A depth camera looks out low at the front of an indoor robot vehicle, through a notch in the front panel. It needs a window that keeps dust and fingers out and makes the camera hard to see.

All sizes are from the panel's middle and its bottom edge:
- The notch is 276 mm wide at the bottom, 244 mm at the top and 21 mm high, in 2 mm steel.
- Folded flanges start on the panel's inside 146 mm to each side, along the bottom.
- The floor plate's top is level with the bottom edge.
- The camera's lenses sit 11 mm up, at the middle and 28 mm to each side. They end 5 mm behind the panel's inner face.
- The window is fixed from inside, carries no load, and must pass the camera's infrared light.

150 a year.

Only 5 mm lie between panel and lenses, so the window is a flat sheet behind the notch: 3 mm dark acrylic, with 2 mm left to the camera. The tint hides the camera. How much infrared this grade passes has to be measured before it is ordered.

It is 284 × 33 mm. The width overlaps the notch by 4 mm on each side at the bottom, and stays 4 mm clear of the flanges. Standing just clear of the floor plate, the height leaves about 12 mm above the notch, and that band takes most of the adhesive.

A plain rectangle does for the sloping notch, since the panel hides the rest. It is laser-cut, with 2 mm corner radii.

The model, in FreeCAD:

```python
"""Camera window, drawn about its own middle, which stands 16.8 mm above the panel's bottom edge. Y is up, and the face at Z = 3 lies against the panel."""

import FreeCAD as App
import Part
from FreeCAD import Vector

NOTCH_FOOT, NOTCH_HIGH, WINDOW_T = 138, 21, 3

width, height = 2 * NOTCH_FOOT + 8, NOTCH_HIGH + 12

window = Part.makeBox(width, height, WINDOW_T, Vector(-width / 2, -height / 2, 0))
corners = [e for e in window.Edges if e.BoundBox.ZLength > WINDOW_T / 2]
window = window.makeFillet(2, corners)

result = window
Part.show(result)
```
